- Marks the swivel axis on the wrist of a take-out robot, so that a setter watching through the machine's gate can see where the gripper turns.
- It sits on the flat front of the wrist's cover. Datum: the swivel axis.
- The nearest screw head on the cover is 50 mm from the axis and 7.6 mm across.
- When the arm is fully raised, a carriage plate passes 15 mm in front of the cover.
- The cover has no holes to spare for it.
- The arm starts and stops hard, so weight should be small.
- One per machine, 150 a year.

It carries no load, so it should be light, flat and easy to see. A ring shows an axis better than a solid spot and weighs less: at 84 mm outside, 58 mm inside and 3 mm thick, about 23 g in aluminium.

The outside diameter stays 4 mm clear of the nearest screw head, so the cover can be unscrewed with the ring in place. At 3 mm thick, it leaves 12 mm to the carriage plate when the arm is up.

The ring is glued on, as the cover offers no holes. Its flat back gives 2900 mm² of bond, far more than its weight needs even under hard stops.

I mill it from 6061-T6 plate. At 150 a year, no tool is worth making for it. It is painted to stand out from the dark cover.

The part in build123d (millimetres):

```python
"""Wrist ring."""

import math
from build123d import *

CUT = Mode.SUBTRACT


def outline(points):
    """A sketch through corners (u, v); a third number rounds that corner."""
    corners, ends, edges = [Vector(*p[:2]) for p in points], [], []
    for k, (here, point) in enumerate(zip(corners, points)):
        a, b = (corners[k - 1] - here).normalized(), (corners[(k + 1) % len(corners)] - here).normalized()
        r, half = point[2] if len(point) > 2 else 0, math.radians(a.get_angle(b)) / 2
        ends.append([here + a * (r / math.tan(half)), here + (a + b).normalized() * (r / math.sin(half) - r), here + b * (r / math.tan(half))] if r else [here])
    for before, corner in zip([ends[-1], *ends], ends):
        edges += [Edge.make_line(before[-1], corner[0])] if (corner[0] - before[-1]).length > 1e-6 else []
        edges += [Edge.make_three_point_arc(*corner)] if len(corner) == 3 else []
    face = Face(Wire(edges))
    return face if face.normal_at().Z > 0 else -face


def disc(d, u=0, v=0):
    return Face(Wire.make_circle(d / 2, Plane((u, v, 0))))


def prism(axis, sketch, start, end, mode=Mode.ADD, taper=0, floor=0):
    """Extrudes a sketch along "x" (drawn in y, z), "y" (in x, z), "z" or a plane's normal; floor rounds the far edges."""
    plane = {"x": Plane.YZ, "y": Plane.XZ, "z": Plane.XY}[axis] if isinstance(axis, str) else axis
    start, end = (-start, -end) if axis == "y" else (start, end)
    way, solids = plane.z_dir * math.copysign(1, end - start), []
    for face in (outline(sketch) if isinstance(sketch, list) else sketch).faces():
        face = plane.offset(start).location * face
        solid = Solid.extrude_taper(face if face.normal_at().dot(way) > 0 else -face, way * abs(end - start), taper) if taper else Solid.extrude(face, way * abs(end - start))
        solids.append(solid.fillet(floor, solid.faces().sort_by(Axis((0, 0, 0), way))[-1].edges()) if floor else solid)
    add(solids, mode=mode)


def rounds(axis, d, start, end, spots=((0, 0),), mode=Mode.ADD):
    prism(axis, Sketch([disc(d, *spot) for spot in spots]), start, end, mode)


with BuildPart() as part:
    rounds("z", 84, 0, 3)
    rounds("z", 58, 0, 3, mode=CUT)

result = part.part
```
